At the back of a pallet magazine, three uprights keep the stack in line. A truck brings each stack from the front, so the back must catch it earlier than the front guides do.

- Heights above the floor: the upright starts on a foot plate at 639 mm; the front guides end at 1,600 mm.
- The back should reach at least 350 mm higher than the front.
- Foot plate: 156 mm along the magazine, 160 mm across, with M8 screws at 110 × 124 mm whose heads need room.
- A bracket is screwed to the middle of one narrow side, M8, at 685 and 795 mm. That side is closed behind.
- A careless truck may push with 1 kN at the top.
- Smooth toward the pallets; 90 a year.

A post pushed at its top wants a wide, thin-walled section. I choose 140 × 80 × 2 mm S235 tube with the broad side toward the pallets. It is sawn to 1,381 mm and so ends at 2,020 mm, 420 mm above the front guides.

The truck's push bends it across its 80 mm depth: 1 kN × 1,381 mm = 1.38 kN m, and over 25 cm³ that is 55 MPa. A 2 mm wall is enough.

The section also fits the foot plate. Across the magazine the screws lie 62 mm from the middle and the tube ends at 40 mm, which leaves room for their heads.

A 2 mm wall holds no thread, and nobody can reach a nut behind it. So two 11 mm holes in the one wall take M8 rivet nuts for the bracket. They are drilled in a jig, alike in all three posts, though only two carry a bracket. The tube is welded to its foot plate and painted.

CAD program (CadQuery, mm):

```python
"""Rear guide."""

import cadquery as cq


def box(w, h, wall):
    return {"w": w, "h": h, "wall": wall, "r": 2 * wall}


TOWER_TUBE = box(160, 160, 3.5)
GUIDE_TUBE = box(140, 80, 2)
RIVET_HOLE = {6: 9, 8: 11}
SMALL_CHAIN_H = 15  # ISO 606 10A
WEAR_T = 10
PALLET_Z = 650
POST = TOWER_TUBE["w"]
PAD_T = 6  # foot of a light leg
MOUNT_T = 8
STRAND_TOP = PALLET_Z - SMALL_CHAIN_H - WEAR_T
MAG_GUIDE_TOPS = (1600, 2020)
GUIDE_Z = STRAND_TOP + MOUNT_T
RAMP_BOLTS_Z = (685, 795)


def stock(section, z0, z1):
    """A length of tube, bar, channel or angle along Z."""
    w, h, wall, r = (section[k] for k in ("w", "h", "wall", "r"))
    plane = cq.Workplane("XY", origin=(0, 0, z0))
    outer = plane.rect(w, h).extrude(z1 - z0).edges("|Z").fillet(r)
    inner = plane.rect(w - 2 * wall, h - 2 * wall).extrude(z1 - z0).edges("|Z").fillet(r - wall)
    return outer.cut(inner)


def guide_post(top):
    holes = (
        cq.Workplane("YZ")
        .pushPoints([(0, z) for z in RAMP_BOLTS_Z])
        .circle(RIVET_HOLE[8] / 2)
        .extrude(POST)
    )
    return stock(GUIDE_TUBE, GUIDE_Z + PAD_T, top).cut(holes)


result = guide_post(MAG_GUIDE_TOPS[1])
```
